Air cylinders leave the works with two open G1/4 ports, and each must stay shut against dirt until the fitter pulls the closure out with bare fingers. The port's thread has 11.8 mm crests and starts under a 19 mm wide spot face sunk 1.5 mm into a flat side, with the port's centre 11 mm from the end of that side. There is no pressure, the closure is thrown away after use, and 10,000 go out each year.

A throw-away closure must be cheap and soft enough to grip a thread without harming it: low-density polyethylene, moulded in one piece with its pull loop.

The shank is a hollow cup with a wall of about 1 mm. At about 12 mm across it presses lightly on the 11.8 mm thread crests, and it narrows toward its tip for an easy start. It reaches 8 mm in, of which 1.5 mm only passes the spot face.

A 22 mm flange covers the 19 mm spot face all round and has a raised rim. The loop lies flat, 12 mm wide, and reaches 27 mm from the centre. Its end is a thicker bead, 2.4 mm high, for the fingers. All of it draws from a plain two-part mould.

The model, in CadQuery:

```python
"""Shipping plug. The flange lies on z = 0; the pull loop points to +X."""

import cadquery as cq

DRAFT = 1
PORT_DRILL = 11.8
BUNG_D, BUNG_T, BUNG_L = 22, 1, 8
BUNG_GRIP_D = PORT_DRILL + 0.2  # bites on the thread's crests
LOOP_W, LOOP_REACH, LOOP_BAR, LOOP_T, BEAD_W, BEAD_H = 12, 27, 2.4, 1.6, 3, 2.4


def turned(points):
    """A solid of revolution about Z from (radius, z) points."""
    return cq.Workplane("XZ").polyline(points).close().revolve(360, (0, 0, 0), (0, 1, 0))


def bung_cup():
    r = BUNG_GRIP_D / 2 - BUNG_T
    return turned([(0, BUNG_T), (r, BUNG_T), (r - 0.1, -4.5), (r - 0.6, BUNG_T - BUNG_L), (0, BUNG_T - BUNG_L)])


r, rim = BUNG_GRIP_D / 2, BUNG_D / 2

window = (
    cq.Workplane("XY", origin=(LOOP_REACH / 2, 0, 0))
    .rect(LOOP_REACH - 2 * LOOP_BAR, LOOP_W - 2 * LOOP_BAR)
    .extrude(LOOP_T)
    .edges("|Z")
    .fillet(0.6)
)
loop = (
    cq.Workplane("XY", origin=(LOOP_REACH / 2, 0, 0))
    .rect(LOOP_REACH - 0.4, LOOP_W - 0.2)
    .extrude(LOOP_T)
    .edges("|Z")
    .fillet(LOOP_BAR)
    .cut(window)
    .cut(cq.Workplane("XY").circle(rim - 0.6).extrude(LOOP_T))
)

# the bead that the fingers take
bead = (
    cq.Workplane("XY", origin=(LOOP_REACH - BEAD_W / 2, 0, 0))
    .placeSketch(cq.Sketch().rect(BEAD_W, LOOP_W).vertices().fillet(LOOP_BAR / 2))
    .extrude(BEAD_H, taper=DRAFT)
    .faces(">Z")
    .edges()
    .fillet(BEAD_H - LOOP_T - 0.05)
)

bung = turned([(0, BUNG_T), (rim - 1.2, BUNG_T), (rim - 1.1, 2 * BUNG_T), (rim - 0.1, 2 * BUNG_T), (rim, 0), (r + 0.1, 0),
               (r - 0.04, -5), (r - 0.8, -BUNG_L), (0, -BUNG_L)])

result = loop.union(bead).union(bung).cut(bung_cup())
```
